- This layer joins a small paper flap to the heat-shrinking core below it, in a hinge that opens the hub of a folding gripper.
- Datum: the centre of a 6 mm hole at the end of a slit. Two hinge lines start there: R along +Y, and V at 45° between +X and +Y. The sheet's edge is at Y = 12.5 mm.
- At R the flap folds up, toward this layer, by as much as 180°. The core must lie bare there, and the paper above is cut back to X = 2.5 mm.
- At V the flap folds down by up to 90°. This layer is the flexure there and has to bend under less than 0.028 mN m per mm.
- Each panel is drawn on its own and must be free to turn about V. That axis lies in the top face of the 0.2 mm paper above.
- Oven air reaches 130 °C.
- Yearly need: 80.

One layer has to bond and to bend, so I choose double-sided tape: a 0.025 mm polyester carrier with 0.025 mm of soft silicone adhesive on each face, 0.075 mm in all and rated for 200 °C. Curled at 2 rad/mm, the carrier takes 2,000 x 0.025³/12 x 2 = 0.005 mN m per mm, well under the limit.

At R the tape is laser-cut back to X = 2.5 mm, level with the paper, so that the core is bare and can shrink.

At V the tape really runs on into the next panel. This piece is only the flap's share of the sheet, and it is drawn 0.275 mm short of the line. Its underside lies 0.2 + 0.075 = 0.275 mm below the axis, so at a 90° fold two such shares just meet.

What remains is a right triangle with legs of 9.6 mm. Its nearest corner is 3.8 mm from the hole's centre, so the hole doesn't touch it.

The part in CadQuery (millimetres):

```python
"""Upper outer flap film.

The flat pattern is drawn from the sheet's centre, at Y = -12.5 from the hole's centre. The finished piece has its origin
inside the flap, at X = 4.17, Y = 8.33 from the hole's centre, and halfway through the tape. Z points up, to the paper."""

import math
import cadquery as cq

PLATE = 25
HINGE = PLATE / 2  # leg of a pop-up hinge's 45 degree flap
VALLEY_CHANNEL = 2.5
RIDGE_CHANNEL = 2 * VALLEY_CHANNEL
PAPER, CARRIER, ADHESIVE = 0.2, 0.025, 0.025
FILM = round(CARRIER + 2 * ADHESIVE, 3)
PARTING = 2 * (PAPER + FILM)  # left undrawn between a film's shares, so that they can turn
OUTER_FLAP = (HINGE / 3, PLATE - HINGE / 3)

ridge_side = RIDGE_CHANNEL / 2
valley_rise = PLATE - HINGE + PARTING / 2 * math.sqrt(2)  # Y of the film's valley edge at X = 0

result = (
    cq.Workplane("XY", origin=(-OUTER_FLAP[0], -OUTER_FLAP[1], -FILM / 2))
    .moveTo(ridge_side, valley_rise + ridge_side)
    .lineTo(PLATE - valley_rise, PLATE)
    .lineTo(ridge_side, PLATE)
    .close()
    .extrude(FILM)
)
```
